- Floor of an upright battery box on a drone. Rain that gets in must run out.
- Datum: outer face of the box's back, and the box's bottom edge.
- The box is 181 mm wide inside. Its back is 1.5 mm thick, with 1.5 mm inside radii at the corners.
- The cover's inner face is 115.5 mm forward.
- 4 mm rivets come through both sides, 22 and 80 mm forward, 7 mm up.
- A foam pad stands on the floor, 150 mm across the box and 60 mm deep, its middle 76 mm forward. Its underside must be 16 mm up.
- Load through the pad: a 9 kg battery at 3 g, 265 N.
- 120 a year.

A tray with its flanges turned down gives a flat floor and two riveting faces from one blank. It is cut and bent from 1.5 mm 5052-H32, 181 mm wide outside and 16 mm high.

The pad loads the floor between the two sides. If the edges could tilt, 265 N would bend it with 7 N m, or about 215 MPa across the drain, past this alloy's yield. So the flanges lie against the box and are riveted. With the edges held, the most is 4.5 N m at the bends, about 110 MPa.

Front to back it runs from 3.5 to 114 mm. That clears the corner radii by 0.5 mm behind and the cover by 1.5 mm in front. The drain is a 50 × 26 mm slot, 30 mm forward. It ends 3 mm short of the pad, so the foam can't block it and the loaded strip stays whole.

The model, in build123d:

```python
"""Box shelf. The floor of the box, which its slot drains."""

from build123d import *

BOX_D = 117
BOX_W = 184
BOX_T = 1.5
SHELF_H, SHELF_RIVETS, SHELF_SLOT, SHELF_SLOT_X = 16, (22, 80), (50, 26), 30
UP = (Align.CENTER, Align.CENTER, Align.MIN)


def drill(at, along, d, depth, mode=Mode.SUBTRACT):
    """A round hole, or with Mode.ADD a round boss, from a point along a direction."""
    with Locations(Plane(at, z_dir=along)):
        Cylinder(d / 2, depth, align=UP, mode=mode)


def folded(path, t, radii):
    """The section of a bent sheet: corners of its middle line, thickness and inside radius at each bend."""
    with BuildSketch() as section:
        with BuildLine() as line:
            Polyline(*path)
            for corner, r in zip(path[1:-1], radii):
                fillet(line.vertices().sort_by_distance((*corner, 0))[0], r + t / 2)
        trace(line_width=t)
    return section.sketch


BOX_SIDE = (BOX_W - BOX_T) / 2
SHELF_BEND = ([(BOX_T - BOX_SIDE, 0), (BOX_T - BOX_SIDE, SHELF_H - BOX_T / 2), (BOX_SIDE - BOX_T, SHELF_H - BOX_T / 2), (BOX_SIDE - BOX_T, 0)], BOX_T, [BOX_T] * 2)
SHELF_X0, SHELF_X1, RIVET_Z, RIVET_HOLE = 2 * BOX_T + 0.5, BOX_D - 2 * BOX_T, 7, 4.2

with BuildPart() as shelf:
    extrude(Plane.YZ.offset(SHELF_X0) * folded(*SHELF_BEND), SHELF_X1 - SHELF_X0, dir=(1, 0, 0))
    with BuildSketch():
        with Locations((SHELF_SLOT_X, 0)):
            SlotOverall(*SHELF_SLOT, rotation=90)
    extrude(amount=SHELF_H, mode=Mode.SUBTRACT)
    for x in SHELF_RIVETS:
        drill((x, -BOX_W, RIVET_Z), (0, 1, 0), RIVET_HOLE, 2 * BOX_W)

result = shelf.part
```
